Inside a transformer housing, single cables have to be led straight along painted steel walls and floors at a fixed distance, so that they meet their grommets without a kink. Three supports of one kind are needed per housing, 120 a year: one on a wall for a heater cable of 7.1 mm diameter, and two on floors for an earth lead of 11.6 mm. Each holds its cable's axis 43 mm from the surface over a length of 500 mm, with plastic cable ties at most 150 mm apart whose places can be chosen when the cable is laid, and it carries little more than the cable's weight and the pull of a hand.

The load is small, so a strip of 3 mm steel standing on its edge is enough. It is cut by laser, stitch welded to the wall or floor along that edge, and painted with it. Mild steel suits the weld.

The strip is 50 mm high. The cable lies against its face, 7 mm below the free edge, which puts the axis at the required 43 mm for either diameter.

A row of eleven slots, 16 × 5 mm, runs 10 mm below the free edge. A tie goes through a slot and round the bar above it, so it can't slide past the slot's ends. The slots are 50 mm apart, so using every third one gives the 150 mm limit, and others are free where a cable needs a closer hold. From the first slot to the last is 500 mm, and the rail is 550 mm long.

The two free corners are rounded to 8 mm, so that no sharp point meets a hand or a cable.

The part in build123d (millimetres):

```python
"""Tie rail."""

from build123d import *

SHEET = 3
TIE_RAIL = (550, 50)
TIE_SLOT = (16, 5)
TIE_PITCH = 50
TIE_BAR = 10


def tie_rail(length, height):
    """A strip that is stitch welded on its edge, y = 0; a cable is tied to its face, z = 0."""
    with BuildPart() as part:
        with BuildSketch() as sketch:
            Rectangle(length, height, align=(Align.CENTER, Align.MIN))
            fillet(sketch.vertices().group_by(Axis.Y)[-1], 8)
            with Locations((0, height - TIE_BAR)), GridLocations(TIE_PITCH, 0, length // TIE_PITCH, 1):
                Rectangle(*TIE_SLOT, align=(Align.CENTER, Align.MAX), mode=Mode.SUBTRACT)
        extrude(amount=-SHEET)
    return part.part


result = tie_rail(*TIE_RAIL)
```
